A robot's hand hangs on one end of its wrist motor's shaft. This piece gives it a second support at the motor's other end.
- Datum: the motor's axis, with z along it toward the shaft and y up.
- Motor: the rear end is round, 26 mm across, from z = -23 to -16. It stands still while this piece turns round it by ±30 degrees.
- Hand side: a foot 32 mm wide, from y = -40 to -34, ends at z = -17 with two M3 threads at x = ±4.5, y = -37.
- Nothing may stand out below y = -40, where the hand's force sensor starts.
- Load: 4.8 N m of bending between this support and the shaft's hub, 40 mm apart.
- Dry running, no greasing. Number needed: two a year.

The support carries 4.8 / 0.040 = 120 N and turns slowly through a small angle, so a ball bearing round a 26 mm case would be wasted bulk. A polymer bush, 26 x 28 x 6, runs dry on the case itself.

The cheek is a flat piece round that bush, milled 6 mm thick to fill z = -23 to -17. The eye is bored 27.98 for a press fit and has a 2.5 mm wall. From there the sides taper to 18 mm at the bottom, which ends at y = -39.7, 0.3 mm above the foot's underside.

Two 3.4 mm holes take M3 screws into the foot's end. Only 1.0 mm of metal is left below them, so 7075 is the safer choice. The clearance holes let the eye centre itself on the motor before the screws are tightened. The holes' play of 0.2 mm each way can also carry the cheek downward, and the force sensor reaches under it: a bottom level with the foot could end 0.2 mm past y = -40. From y = -39.7 it comes down to -39.9 at most, and stays 0.1 mm clear.

The part in OpenSCAD (millimetres):

```openscad
// Yoke cheek.

$fn = 96;

CLEARANCE_3 = 3.4;  // ISO 273
PRESS = 0.02;
eps = 0.01;

WRIST_SENSOR = [45, -56, -40];
YOKE_CHEEK = [-23, -17];  // the cheek runs on the tilt motor's rear
YOKE_BUSH = [28, 26];
YOKE_SCREWS = [for (side = [1, -1]) [side * 4.5, WRIST_SENSOR[2] + 3]];

SENSOR_GAP = 0.3;  // under the cheek, which can shift by 0.2 in its screw holes

low = WRIST_SENSOR[2] + SENSOR_GAP;

// The outline of a band round circles [x, y, radius].
module wrap(circles) {
    hull()
        for (c = circles)
            translate([c[0], c[1]])
                circle(r = c[2]);
}

module band(circles, start, end) {
    translate([0, 0, start])
        linear_extrude(height = end - start)
            wrap(circles);
}

module bore(d, start, end, at = [[0, 0]]) {
    for (p = at)
        translate([p[0], p[1], start - eps])
            cylinder(d = d, h = end - start + 2 * eps);
}

module cheek() {
    difference() {
        band([[0, 0, YOKE_BUSH[0] / 2 + 2.5], [-7, low + 2, 2], [7, low + 2, 2]],
             YOKE_CHEEK[0], YOKE_CHEEK[1]);
        bore(YOKE_BUSH[0] - PRESS, YOKE_CHEEK[0], YOKE_CHEEK[1]);
        bore(CLEARANCE_3, YOKE_CHEEK[0], YOKE_CHEEK[1], YOKE_SCREWS);
    }
}

cheek();
```
